On the outer side of a transformer's top and bottom coils, slotted combs clasp the windings lengthwise, and each 12 mm opening between a comb's horn and a winding's end has to be filled and tightened by hand. Heights count from the outer face of the tube on which the comb lies: in one opening the disc's turns reach from 22.4 to 68 mm above it and the horn from 22.2 to 47.2 mm; in the other, three rings 4.5, 10 and 4.5 mm thick lie between 4 and 45 mm below it, and the horn reaches 56 mm down. The horns are 32 mm wide, access is from the side, each opening must hold about 1.5 kN and be tightened again after the coil has dried and shrunk, and the parts then stay in a varnished 220 °C system; we need 2,400 pieces a year for 1,200 openings.

Two like wedges, laid head to tail, fill an opening with parallel outer faces, and driving one along the other tightens it. One pattern serves both kinds of opening.

The slope is 5°. Ten millimetres of travel gives 10 × tan 5° = 0.87 mm of take-up, and the angle is low enough for friction to hold the pair until the varnish sets. Each wedge is 6 mm thick at its middle, half the opening, and runs from 4.25 to 7.75 mm over its 40 mm width. That width covers the 32 mm horn with 4 mm over on each side.

The height of 46 mm comes from the windings. It spans all the disc's turns, although the horn behind is only 25 mm high, and it reaches across all three primary rings.

On the rings the pressure is 1,500 / (40 × 19) = 2.0 MPa. GPO-3 laminate, in a grade approved for the 220 °C system, carries that, insulates, and can be sawn from plate and sanded to fit.

CAD program (OpenSCAD, mm):

```openscad
// Comb wedge.

$fn = 96;

packer_slope = 5;
comb_wedge_w = 40;  // a folding pair in each of a comb's openings
comb_wedge_t = 6;
comb_wedge_h = 46;

rise = comb_wedge_w / 2 * tan(packer_slope);

module comb_wedge(wide, thick, high) {
    linear_extrude(height = high, center = true)
        polygon([
            [0, -wide / 2],
            [thick - rise, -wide / 2],
            [thick + rise, wide / 2],
            [0, wide / 2]
        ]);
}

comb_wedge(comb_wedge_w, comb_wedge_t, comb_wedge_h);
```
